Behind the blades of a tilting desk fan, one piece guards the air inlet, carries the motor and forms the moving half of the hinge. The datum is the tilt axis where it crosses the fan's axis; the desk is 80 mm below. The hinge is an M3 screw between fixed cheeks 10 mm apart, with a 10 × 5.3 × 1 mm nylon washer at each, set to 0.3 N·m; the body round it is a ball of 19 mm radius, and runs back level from there as a barrel of the same radius, to 96 mm behind the datum. The fan tilts from level to 60° up. Ahead of the datum come a ring-shaped light board at 23.5 mm, on two 1.7 mm screws 27 mm off the axis, and a 28 mm motor seated at 26 mm, on two M2 screws 8 mm off. The impeller, 66.5 mm in radius, fills 29.5 to 44 mm. A removable front grille, 72.8 mm in radius, ends at 54 mm; it twists in by 10° and takes one 2.2 mm screw. Six 0.8 mm leads must pass through the hinge. Openings may be 8 mm at most; 100,000 a year.

One ABS moulding, pulled along the fan's axis, keeps motor, guard and hinge in line. Fifty-eight ribs, 1.7 mm wide at the front and thinner toward the back as draft, leave gaps below 7 mm. A hoop ties them together behind the blades. They join a smooth band of 75 mm outer radius, which clears the desk by 5 mm.

The hub's floor lies 20.4 mm ahead of the pivot, so it passes the body's ball by 1.4 mm. Webs run from the lug across the hub and seat the motor.

The lug is 14 × 9 mm and hollow, with 1.5 mm walls. A tube through it carries the screw and leaves 2.4 mm beside it for the leads. Two slides along the hinge axis form the hole and the 0.5 mm deep washer seats.

Three uneven catches inside the band hold the grille one way round. They stand over gaps between ribs, where the mould's core can reach them.

The model, in CadQuery:

```python
"""Rear cage. z runs forward along the fan's axis, x to the top; the tilt axis lies at z = -51."""

import math
import cadquery as cq

DRAFT, BOSS_DRAFT = 0.6, 1
PLAY = 0.2
TILT_MAX = 60
HEAD_R, BAND_WALL, BAND_FRONT, BAND_BACK, BAND_ROUND = 75, 1.8, 3, -12, 1.2
RIBS, RIB_W, RIB_FRONT, RIB_SIDE, RIB_DEPTH = 58, 1.7, -10.5, 5.2, 3.5
CAGE_BACK, CAGE_ROUND, CAGE_INNER_ROUND = -44, 18, 16
FIN_RIBS, FIN_ROUND = (25, 32), 2
HOOP_R, HOOP_Z, HOOP_W, HOOP_H = 63.5, -36, 1.4, 3
CATCH_GAPS, LOCK_GAP = (0, 16, 42), 29  # the bayonet's catches and its locking screw stand over these gaps of the ribs
CATCH_W, CATCH_DEEP, CATCH_BACK, CATCH_FRONT, LOCK_R = 4.5, 1.7, -6.5, -4.2, 70.7
TWIST = 10
MARK_W = 0.8
HUB_R, HUB_Z, HUB_WALL = 33, -29, 1.6
WEB_T, WEB_BACK, WEB_R, WEB_NOTCH, NECK_GAP = 2.4, -35.5, 21, 0.7, 1.3
PIVOT_Z, LUG_R, LUG_W, LUG_WALL, PIVOT_HOLE = -51, 7, 9, 1.5, 3.2
WASHER, WASHER_SEAT = (10, 5.3, 1), 0.5  # nylon washer M5
MOTOR_Z = -25
MOTOR_D = 28
MOTOR_SCREWS = [(0, -8), (0, 8)]  # M2
RING_Z = -27.5
RING_SCREWS = [(0, -27), (0, 27)]
BODY_R = 19
RUMP_X = 61
RUMP_R = 14
PIVOT_X = -35
PILOT_17 = 1.4
BOSS_17 = 3.7
CLEAR_22 = 2.4
BOSS_22 = 4.6
WELL_22 = 4.6


def sin(angle):
    return math.sin(math.radians(angle))


def cos(angle):
    return math.cos(math.radians(angle))


def tan(angle):
    return math.tan(math.radians(angle))


SLOPE = tan(DRAFT)
BAND_LEAN = (BAND_FRONT - BAND_BACK) * SLOPE
BAND_BORE = HEAD_R - BAND_WALL - BAND_LEAN
RIB_R = HEAD_R - 0.3
RIB_INSIDE = [(RIB_R - RIB_SIDE, RIB_FRONT), (RIB_R - RIB_SIDE - 1, CAGE_BACK + RIB_DEPTH, CAGE_INNER_ROUND), (HUB_R - 0.5, CAGE_BACK + RIB_DEPTH)]
LOCK = [(LOCK_R * cos(LOCK_GAP * 360 / RIBS), LOCK_R * sin(LOCK_GAP * 360 / RIBS))]


def outline(plane, *points):
    """A closed sketch through (u, v) or (u, v, corner radius)."""
    corners = [p[:2] for p in points]
    sketch = cq.Sketch().polygon([*corners, corners[0]])
    for u, v, radius in (p for p in points if len(p) == 3):
        sketch = sketch.reset().vertices(cq.selectors.NearestToPointSelector((u, v, 0))).fillet(radius)
    return cq.Workplane(plane).placeSketch(sketch.reset())


def both_sides(*points):
    return [*points, *[(-u, *rest) for u, *rest in points[::-1]]]


def posts(d, start, end, spots=((0, 0),), draft=BOSS_DRAFT):
    """Drafted round posts or holes along z: d across at start, wider toward end."""
    high = abs(end - start)
    post = cq.Solid.makeCone(
        d / 2, d / 2 + high * tan(draft), high,
        cq.Vector(0, 0, start), cq.Vector(0, 0, 1 if end > start else -1),
    )
    return cq.Workplane("XY").pushPoints(list(spots)).eachpoint(lambda loc: post.moved(loc))


def pin_holes(d, floor, mouth, spots):
    """Cored holes, d across at the mouth."""
    return posts(d - 2 * abs(mouth - floor) * SLOPE, floor, mouth, spots, DRAFT)


def drafted_block(length, width, start, end):
    """A drafted block along z: length by width at start, wider toward end."""
    grow = 2 * (end - start) * SLOPE
    return (
        cq.Workplane("XY", origin=(0, 0, start))
        .rect(length, width)
        .workplane(offset=end - start)
        .rect(length + grow, width + grow)
        .loft(ruled=True)
    )


def around(shape, gaps):
    """Copies of a shape, turned about z by so many gaps of the ribs."""
    return cq.Workplane("XY").newObject(
        [shape.val().moved(cq.Location((0, 0, 0), (0, 0, 1), k * 360 / RIBS)) for k in gaps]
    )


def trunk(inset):
    """The body, turned from its outline in the seam: a ball at the neck, a rounded rump."""
    r, end, corner = BODY_R - inset, RUMP_X - inset, RUMP_R - inset
    return (
        cq.Workplane("XY")
        .moveTo(PIVOT_X - r, 0)
        .threePointArc((PIVOT_X - r * cos(45), r * sin(45)), (PIVOT_X, r))
        .lineTo(end - corner, r)
        .threePointArc((end - corner + corner * cos(45), r - corner + corner * sin(45)), (end, r - corner))
        .lineTo(end, 0)
        .close()
        .revolve(360, (0, 0, 0), (1, 0, 0))
    )


def cage_rib(fin):
    heel = RIB_R - (RIB_FRONT - CAGE_BACK) * SLOPE
    part = outline("XZ", *RIB_INSIDE, (HUB_R - 0.5, CAGE_BACK), (heel, CAGE_BACK, CAGE_ROUND), (RIB_R, RIB_FRONT)).extrude(RIB_W, both=True)
    if fin:
        back, front = CAGE_BACK + RIB_DEPTH, CAGE_BACK + CAGE_ROUND
        part = part.union(
            outline("XZ", (heel + CAGE_ROUND * SLOPE, front), (heel - 12, back), (heel + RIB_DEPTH * SLOPE, back, FIN_ROUND))
            .extrude(RIB_W, both=True)
        )
    flank = [(RIB_W / 2 - abs(z - BAND_BACK) * SLOPE, z) for z in (0, BAND_BACK, CAGE_BACK - 1)]
    return part.intersect(outline("YZ", *both_sides(*flank)).extrude(HEAD_R))


def hub_webs():
    """The lug's four walls run on across both faces of the hub. In front they seat the motor, behind they clear the body."""
    x, y = LUG_R - LUG_WALL + WEB_T / 2, LUG_W / 2 - LUG_WALL + WEB_T / 2
    flank = [(WEB_T / 2 - abs(z - HUB_Z) * SLOPE, z) for z in (MOTOR_Z, HUB_Z, WEB_BACK)]
    web = outline("YZ", *both_sides(*flank)).extrude(HUB_R, both=True)
    cross_web = web.rotate((0, 0, 0), (0, 0, 1), 90)
    body = (
        trunk(-NECK_GAP)
        .translate((-PIVOT_X, 0, 0))
        .rotate((0, 0, 0), (0, 1, 0), 90 - TILT_MAX)
        .translate((0, 0, PIVOT_Z))
    )
    notch = cq.Workplane("XY", origin=(0, 0, MOTOR_Z - WEB_NOTCH)).box(
        2 * LUG_R, LUG_W - 2 * LUG_WALL - 1, HUB_R, centered=(False, True, False)
    )
    return (
        web.translate((0, -y, 0))
        .union(web.translate((0, y, 0)))
        .union(cross_web.translate((-x, 0, 0)))
        .union(cross_web.translate((x, 0, 0)))
        .intersect(
            outline("XZ", (0, MOTOR_Z), (MOTOR_D / 2, MOTOR_Z), (WEB_R, HUB_Z - 1), (HUB_R - 1, HUB_Z - 1), (HUB_R - 1, WEB_BACK), (0, WEB_BACK))
            .revolve()
        )
        .cut(body)
        .cut(notch)  # the motor clamps the light's wires in this notch
    )


def mark(twist):
    """A nick in the rim, so many degrees round from its bottom. The grille goes in with its own nick at this one."""
    return (
        cq.Workplane("XY", origin=(BAND_BORE, 0, BAND_FRONT))
        .box(6, MARK_W, MARK_W)
        .rotate((0, 0, 0), (0, 0, 1), LOCK_GAP * 360 / RIBS + twist)
    )


floor, rim = HUB_Z - HUB_WALL, CAGE_BACK + RIB_DEPTH
rib, fin = cage_rib(False), cage_rib(True)

# Hub, open to the rear round the body's ball
part = outline("XZ", (0, HUB_Z), (HUB_R, HUB_Z, 2), (HUB_R + 0.3, rim), (HUB_R + 0.2, CAGE_BACK),
               (HUB_R + 0.4 - HUB_WALL, CAGE_BACK), (HUB_R - HUB_WALL, floor, 0.6), (0, floor)).revolve()
part = (
    part.union(hub_webs())
    .union(posts(WELL_22 + 2 * HUB_WALL, MOTOR_Z, HUB_Z, MOTOR_SCREWS))
    .cut(posts(WELL_22, MOTOR_Z - HUB_WALL, floor, MOTOR_SCREWS))
    .cut(pin_holes(CLEAR_22, floor, MOTOR_Z, MOTOR_SCREWS))
    .union(posts(BOSS_17, RING_Z, HUB_Z, RING_SCREWS))
    .union(posts(BOSS_17, RING_Z - 6, floor, RING_SCREWS))
    .cut(pin_holes(PILOT_17, RING_Z - 5, RING_Z, RING_SCREWS))
)

# Hollow pivot lug: the wires run through it, over the tube round the screw
part = part.union(drafted_block(2 * LUG_R, LUG_W, PIVOT_Z, floor))
part = part.cut(drafted_block(2 * (LUG_R - LUG_WALL), LUG_W - 2 * LUG_WALL, PIVOT_Z, MOTOR_Z))
cheeks = (
    cq.Workplane("XY", origin=(0, 0, PIVOT_Z))
    .pushPoints([(0, -(LUG_W - LUG_WALL) / 2), (0, (LUG_W - LUG_WALL) / 2)])
    .rect(3 * LUG_R, LUG_WALL)
    .extrude(-LUG_R - 1, taper=DRAFT)
    .intersect(cq.Workplane("XZ", origin=(0, 0, PIVOT_Z)).circle(LUG_R).extrude(LUG_W, both=True))
)
part = (
    part.union(cheeks)
    .union(cq.Workplane("XZ", origin=(0, 0, PIVOT_Z)).circle(PIVOT_HOLE / 2 + LUG_WALL).extrude((LUG_W - LUG_WALL) / 2, both=True))
    .cut(cq.Workplane("XZ", origin=(0, 0, PIVOT_Z)).circle(PIVOT_HOLE / 2).extrude(LUG_W, both=True))
)
for side in (-1, 1):  # each friction washer lies in a recess, on a spigot
    seat = cq.Plane((0, side * (LUG_W / 2 - WASHER_SEAT), PIVOT_Z), (1, 0, 0), (0, side, 0))
    part = part.cut(cq.Workplane(seat).circle(WASHER[0] / 2 + PLAY).circle(WASHER[1] / 2).extrude(WASHER[2]))

# Band, hoop and ribs
part = (
    part.union(
        outline("XZ", (HEAD_R - BAND_WALL, BAND_FRONT), (HEAD_R, BAND_FRONT, BAND_ROUND), (HEAD_R - BAND_LEAN, BAND_BACK), (BAND_BORE, BAND_BACK))
        .revolve()
    )
    .union(cq.Workplane("XZ").moveTo(HOOP_R, HOOP_Z).rect(HOOP_W, HOOP_H).revolve(360, (0, 0, 0), (0, 1, 0)))
    .union(around(rib, [k + 0.5 for k in range(RIBS) if k not in FIN_RIBS]))
    .union(around(fin, [k + 0.5 for k in FIN_RIBS]))
)

# The bayonet's catches, and the tab for its screw
catch = cq.Workplane("XY", origin=(BAND_BORE - CATCH_DEEP, 0, CATCH_BACK)).box(
    CATCH_DEEP + 1, CATCH_W, CATCH_FRONT - CATCH_BACK, centered=(False, True, False)
)
tab = (
    cq.Workplane("XY", origin=(LOCK_R, 0, BAND_BACK))
    .circle(BOSS_22 / 2)
    .extrude(RIB_FRONT - BAND_BACK)
    .union(
        cq.Workplane("XY", origin=(LOCK_R, 0, BAND_BACK)).box(
            HEAD_R - LOCK_R - 1, math.tau * LOCK_R / RIBS, RIB_FRONT - BAND_BACK, centered=(False, True, False)
        )
    )
)
part = (
    part.union(around(catch, CATCH_GAPS))
    .union(around(tab, [LOCK_GAP]))
    .cut(pin_holes(CLEAR_22, BAND_BACK, RIB_FRONT, LOCK))
    .cut(mark(TWIST))
)

result = part
```
